- Leads all the process gas of an eight-branch manifold from the main shut-off valve down to the low header.
- Datum: the end face of the valve's gland, which looks straight down. Weld end 19.05 outside, bore 15.75.
- The header's first tee has a weld end of the same size. It faces left, with its end face 75 to the right of the datum and its axis 483.2 below.
- Both axes lie in one plane, 35 before the mounting panel.
- Flow: 640 standard litres a minute at up to 10 bar.
- Silane, phosphine or NF3, with nitrogen for flushing. No dead pockets; helium leakage 1e-9 atm cc/s at most.
- Orbital welds at both ends, where the head needs 12 of straight tube.
- Exhausted cabinet, 5 to 40 C.
- Yearly need: 200.

One tube with one bend covers the whole way, so the only joints are the two welds at its ends. A separate elbow would add two more welds and gain nothing. The legs to the corner are 483.2 and 75.

**Tube.** 316L, 19.05 x 1.6, to match the weld ends. At 10 bar the flow is 58 litres a minute of real volume (640 / 11), or 5 m/s in the 15.85 bore.

**Bend.** The radius is 38, about twice the tube's outside. It leaves 37 of straight end before the tee, well over the 12 that the weld head needs. The outer wall thins to about 1.3 (1.6 x 38 / 47.5), where 10 bar causes 6 MPa (1 x 7.9 / 1.3). The smooth bore has no corner where gas could linger during a flush.

CAD program (build123d, mm):

```python
"""Down pipe. The datum is at the origin; z points down and x to the right."""

import math
from collections import namedtuple
from build123d import *

Seal = namedtuple("Seal", "tube bore bead thread pitch nose mouth neck flats nut retainer gasket_bore")
QUARTER = Seal(tube=6.35, bore=4.6, bead=7.85, thread=14.29, pitch=1.411, nose=12.2,
               mouth=12.7, neck=8.9, flats=19.05, nut=20.6, retainer=12.7, gasket_bore=5.6)
HALF = Seal(tube=12.7, bore=10.2, bead=14.5, thread=22.23, pitch=1.814, nose=19.4,
            mouth=14.2, neck=15.3, flats=27, nut=22.4, retainer=20.1, gasket_bore=11.2)
MAIN = Seal(tube=19.05, bore=15.75, bead=22, thread=31.75, pitch=1.411, nose=28.5,
            mouth=19, neck=22.3, flats=38.1, nut=28.4, retainer=29, gasket_bore=16.8)
STICK_LINE = HALF._replace(tube=9.53, bore=7.7)  # the sticks are 3/8 tube with 1/2 face seals
TUBE_WALLS = {QUARTER: 0.9, STICK_LINE: 0.9, MAIN: 1.6}
GASKET_T = 0.7
HALF_GLAND = 24
MAIN_GLAND = 34
WELD_CHECK_L = 31.5
Valve = namedtuple("Valve", [
    "seal", "half",  # the ends, and from the middle to their beads
    "long", "wide", "base", "top", "holes",  # the block, and where its two threads lie from the middle
    "neck", "pitch",  # the thread for the bonnet nut
    "cavity", "chamber", "ledge",  # the diaphragm's outside, its free width and the height of its rim
    "foil", "preload", "crown",  # its thickness, how much higher its dome is formed than it sits open, its button's crown
    "port", "seat", "outlet",  # the seat's bore and outside, and the drilling beside it
    "bedding",  # how far the shut foil sinks into the seat: 20 to 30 MPa on PCTFE that yields at 40
    "stem", "lead", "turns", "set_screw",  # the stem's thread, its turns from open to shut, and the handle's screw
    "flats", "bonnet", "handle_d", "height"])
STICK_VALVE = Valve(HALF, half=41.5, long=44, wide=36, base=16, top=15, holes=10, neck=34, pitch=1.5,
                    cavity=30, chamber=27, ledge=23, foil=0.15, preload=0.1, crown=0.3, port=9, seat=12.5, outlet=6,
                    bedding=0.1, stem=10, lead=1, turns=0.75, set_screw=4, flats=38, bonnet=46, handle_d=40, height=68)
MAIN_VALVE = Valve(MAIN, half=69, long=54, wide=45, base=20, top=17, holes=11, neck=42, pitch=1.5,
                   cavity=38, chamber=35, ledge=26, foil=0.2, preload=0.1, crown=0.45, port=13, seat=17, outlet=8,
                   bedding=0.1, stem=16, lead=1, turns=1, set_screw=6, flats=46, bonnet=80, handle_d=78, height=113)
INLET_X, NITROGEN_X = -460, -365
REG_Z, SHUTOFF_Z = 1314, 1456.5
BRANCH_OFF = 245
PURGE_BRANCH_OFF = BRANCH_OFF + WELD_CHECK_L  # longer by the check valve in each purge branch
Tee = namedtuple("Tee", "block reach")
STICK_TEE = Tee(13, 15.5)
HEADER_TEE = Tee(25, 20)
MAIN_BEND = 38
STICK_SPAN = STICK_VALVE.half + GASKET_T + HALF_GLAND
MAIN_SPAN = MAIN_VALVE.half + GASKET_T + MAIN_GLAND
AIR_VALVE_Z = REG_Z - PURGE_BRANCH_OFF - STICK_TEE.reach - STICK_SPAN
HEADER_Z = AIR_VALVE_Z - STICK_SPAN - HEADER_TEE.reach


def tube_section(seal):
    with BuildSketch() as section:
        Circle(seal.tube / 2)
        Circle(seal.tube / 2 - TUBE_WALLS[seal], mode=Mode.SUBTRACT)
    return section.sketch


seal = MAIN
first = SHUTOFF_Z - MAIN_SPAN - HEADER_Z
second = NITROGEN_X - INLET_X - HEADER_TEE.reach
radius = MAIN_BEND
angle = 90

turn = math.radians(angle)
with BuildPart() as tube:
    with BuildLine() as path:
        FilletPolyline((0, 0, 0), (0, 0, first), (second * math.sin(turn), 0, first + second * math.cos(turn)), radius=radius)
    sweep(tube_section(seal), path.wire())

result = tube.part
```
